This part carries two motors, one above the other, at the end of a drone's arm. Distances count from the aircraft's centre along the arm.

At the root a clamp with a 22.1 mm bore holds it from 140 to 198 mm. A level M4 bolt crosses the clamp at 188. At the tip it is bonded into a motor mount with the same bore, from 454 to 478 mm, with an upright 3 mm dowel at 465.

Two bundles of phase wires, 4 mm thick each, must run from end to end inside it, one above and one below the bolt.

The rotors lift 50.5 N together, at 495 mm. Motors, propellers and mount weigh about 0.6 kg. Hover is at 3,550 rpm, and the arm's first bending mode must stay well away from that. 160 a year.

Bending and a clear way for wires both ask for a tube. I use drawn 6061-T6, 22 × 1 mm, sawn to 338 mm so that it fills both seats.

The worst moment is at the clamp's mouth: 50.5 N × 297 mm = 15 N m. On 331 mm³ that is 45 MPa, far below yield, so stiffness decides the wall. The tip's stiffness is 3 × 69,000 × 3,645 / 297³ = 28.8 N/mm. With 0.6 kg that gives 35 Hz, or 2,100 rpm, well under the hover. A 2 mm wall would be stronger but would raise this to about 2,750 rpm, nearer the speed to avoid.

The 4.2 mm bolt hole is level, so it lies on the neutral axis. The 3.2 mm dowel hole is upright, but only 30 mm from the load. The 20 mm bore leaves 8 mm above and below the bolt for the wires. Both holes are drilled in a jig.

The part in FreeCAD (millimetres):

```python
"""Arm spar."""

import math

import FreeCAD as App
import Part
from FreeCAD import Vector

MOTOR_SQUARE = 700
REACH = MOTOR_SQUARE / math.sqrt(2)
SPAR_D = 22
SPAR_WALL = 1
ARM_SCREW_AT = 188
MOUNT_SEAT = -17
MOUNT_DOWEL = -30
SPAR_START, SPAR_END = 140, REACH + MOUNT_SEAT

SPAR_PIN_HOLE = 4.2
SPAR_DOWEL_HOLE = 3.2


def make_arm_spar():
    start = Vector(SPAR_START, 0, 0)
    along = Vector(1, 0, 0)
    length = SPAR_END - SPAR_START
    outer = Part.makeCylinder(SPAR_D / 2, length, start, along)
    bore = Part.makeCylinder(SPAR_D / 2 - SPAR_WALL, length, start, along)
    tube = outer.cut(bore)

    pin_hole = Part.makeCylinder(
        SPAR_PIN_HOLE / 2, 2 * SPAR_D, Vector(ARM_SCREW_AT, -SPAR_D, 0), Vector(0, 1, 0)
    )
    dowel_hole = Part.makeCylinder(
        SPAR_DOWEL_HOLE / 2, 2 * SPAR_D, Vector(REACH + MOUNT_DOWEL, 0, -SPAR_D), Vector(0, 0, 1)
    )
    return tube.cut(pin_hole).cut(dowel_hole)


result = make_arm_spar()
Part.show(result)
```
